Close the far end of a finger bellows and fasten it to the fingertip of a therapy glove. When the bellows is blown up it pushes this part away from the hand with 17 N, and that push is what curls the finger.

The bellows ends in an open polyurethane tube, 13 mm outside and 11.7 mm bore, of which 7.8 mm are free for the joint. Its axis lies 12.5 mm above the top of the cloth. The cloth is 2 mm neoprene, 23 mm wide at this point, and runs on 16 mm toward the nail. Two tapes are stitched under it, 9.7 mm to each side of the axis, and whatever holds the part should reach them. It must be airtight from -60 to +120 kPa. Quantity: five a set, 150,000 a year.

The push acts 12.5 mm above the cloth, so this part has to pass on a tilting moment as well as a force. It is a blind cup on a wide foot, moulded in rigid PVC, which solvent cement bonds to polyurethane.

The cup is 8.5 mm deep and tapers from 13.2 to 13.0 mm, so the tube seats snugly near the bottom. The bond covers some 320 mm2, ample for 17 N. The end wall is 1.8 mm thick, with a 0.6 mm radius outside because fingertips brush against things.

The foot is 22.6 mm wide, just inside the cloth. Its four eyes stand 19.4 mm apart across, right over the two tapes. It runs about 4 mm past the front eyes, and leans on that length when the push tips it forward. A tunnel under the cup keeps the walls near 1.6 mm. Cup and tunnel draw along the finger, and one slide forms the eyes.

CAD program (CadQuery, mm):

```python
"""Tip seat. z = 0 is the middle of the cloth, 1 mm under its top; x points toward the nail, and the cup is open toward -x."""

import cadquery as cq

LIFT = 13.5  # bellows axis over the middle of the cloth: the lever of the air
NECK_D = 13
CLIP_D = 16.6
CLIP_FOOT_W = 22.6
CLIP_FOOT_T = 1.4
EYE_D, EYE_PITCH = 1.3, (3.8, 19.4)  # a foot is tacked on like a button, through four eyes
TUNNEL_W, TUNNEL_FLOOR, TUNNEL_ROOF = 13.4, 1.4, 1.6  # it evens the walls
SEAT_W = 8.5
SEAT_FLOOR = 1.8
DRAFT = 0.6
CLOTH_T = 2


def saddle(plane, length):
    """The seat: an arch on a foot with two sewing flanges."""
    foot = CLOTH_T / 2
    top = foot + CLIP_FOOT_T
    r, w, f = CLIP_D / 2, CLIP_FOOT_W / 2, 0.3
    return (
        plane.moveTo(-w, foot)
        .lineTo(w, foot)
        .lineTo(w, top)
        .lineTo(r + f, top)
        .tangentArcPoint((r, top + f), relative=False)
        .lineTo(r, LIFT)
        .threePointArc((0, LIFT + r), (-r, LIFT))
        .lineTo(-r, top + f)
        .tangentArcPoint((-r - f, top), relative=False)
        .lineTo(-w, top)
        .close()
        .extrude(length, taper=DRAFT)
    )


def tunnel(plane, length):
    slot = (
        cq.Sketch()
        .push([(0, CLOTH_T / 2 + TUNNEL_FLOOR + LIFT / 4)])
        .rect(TUNNEL_W, LIFT / 2)
        .reset()
        .push([(0, LIFT)])
        .circle(NECK_D / 2 + TUNNEL_ROOF, mode="s")
        .reset()
        .vertices()
        .fillet(0.6)
        .reset()
    )
    return plane.placeSketch(slot).extrude(length, taper=DRAFT)


def eyes():
    return cq.Workplane("XY").rarray(*EYE_PITCH, 2, 2).circle(EYE_D / 2).extrude(CLOTH_T / 2 + CLIP_FOOT_T)


d = NECK_D
depth = SEAT_W

face = cq.Workplane("YZ", origin=(-SEAT_W / 2, 0, 0))
boss = face.moveTo(0, LIFT).circle((d + 0.2) / 2).extrude(depth, taper=DRAFT)

cup = (
    saddle(face, depth + SEAT_FLOOR)
    .faces(">X")
    .edges()
    .filter(lambda e: e.Center().z > CLOTH_T / 2 + CLIP_FOOT_T + 1)
    .fillet(0.6)
    .cut(tunnel(face, depth + SEAT_FLOOR))
    .cut(eyes())
    .cut(boss)
)

result = cup
```
